A thumb on this button frees the dirt bin of a robot vacuum cleaner; the bin must also latch by itself when pushed in.

Heights are from the bin's top face, distances forward from the button's upright axis. The handle above has its outer face at 17 mm, its underside at 14, and a bore tapering from 13.4 to 13.1 mm. The bore guides down to 6.7 at the front but only to 11.1 at the rear, so the button can tip. A fork 6.2 to 8.4 mm ahead leaves a slot of 8.4 mm. The machine's fixed keeper hangs down to 6.7, with its far face 13 mm ahead; the ceiling beyond is at 8.

On the bin stand a spring, 6 mm across and 15 long when fitted, and two stops, 2 mm high, 4.6 to 7.6 mm to either side. The travel wanted is about 2.4 mm. A 10 g jolt on the full bin, 0.3 kg, pulls with 30 N. We need 50,000 a year.

One moulding can be both button and latch, so nothing has to link them. PC-ABS is tough enough for the hook.

The round head is 12.9 mm across at its foot and tapers with the bore. Its foot is at 4.4 mm, which gives 2.4 mm down to the stops. Two lugs reach 8 mm to each side and catch under the handle, so the spring can't push the button out. A blind hole of 8.6 mm takes the spring.

A tongue 8 mm wide and 2 mm thick runs forward through the fork, which keeps the button from turning. Its hook rises to 7.8 mm and overlaps the keeper by 1.1 mm. The hook's front is a ramp of about 21°, which ducks it under the keeper as the bin goes in; its back is upright and holds.

At 30 N the tongue sees 30 / 16 = 2 MPa of pull and about 10 MPa of bending from the hook's height.

CAD program (CadQuery, mm):

```python
"""Bin button. The bin's top face is at z = 62 and the button's axis at x = 150; forward is -x."""

import math
import cadquery as cq

WALL = 3.0
THIN = 2.0
DRAFT = 0.6
PLAY = 0.3
DECK_Z = 73
RIM_Z = 79
CEILING_Z = DECK_Z - WALL
BUTTON_X = 150
BUTTON_D = 13
LATCH_X = 137
LATCH_Z = 68.7
TONGUE_Y = 4


def tapered_disc(diameter, start, end):
    """A disc on the button's axis that narrows by the draft on the way up."""
    height = end - start
    lean = height * math.tan(math.radians(DRAFT))
    cone = cq.Solid.makeCone(diameter / 2, diameter / 2 - lean, height, cq.Vector(BUTTON_X, 0, start), cq.Vector(0, 0, 1))
    return cq.Workplane(obj=cone)


BUTTON_FOOT = LATCH_Z - PLAY - THIN

button = tapered_disc(BUTTON_D - 0.1, BUTTON_FOOT, RIM_Z).faces(">Z").edges().chamfer(0.5)

# lugs under the handle's top
lugs = (
    cq.Workplane("XY", origin=(BUTTON_X, 0, BUTTON_FOOT))
    .rect(2, 16)
    .extrude(RIM_Z - WALL - BUTTON_FOOT, taper=DRAFT)
)

# tongue and hook
tongue = cq.Workplane("XY", origin=(LATCH_X - 4.5, 0, BUTTON_FOOT)).box(
    BUTTON_X - LATCH_X + 4.5, 2 * TONGUE_Y, THIN, centered=(False, True, False)
)
hook = (
    cq.Workplane("XZ")
    .polyline([
        (LATCH_X - 4.5, BUTTON_FOOT + THIN),
        (LATCH_X - 0.1, BUTTON_FOOT + THIN),
        (LATCH_X - 0.1, CEILING_Z - 0.2),
        (LATCH_X - 0.9, CEILING_Z - 0.2),
    ])
    .close()
    .extrude(TONGUE_Y, both=True)
)

result = (
    button
    .union(lugs)
    .union(tongue)
    .union(hook)
    .cut(tapered_disc(8.6, BUTTON_FOOT, RIM_Z - THIN))
)
```
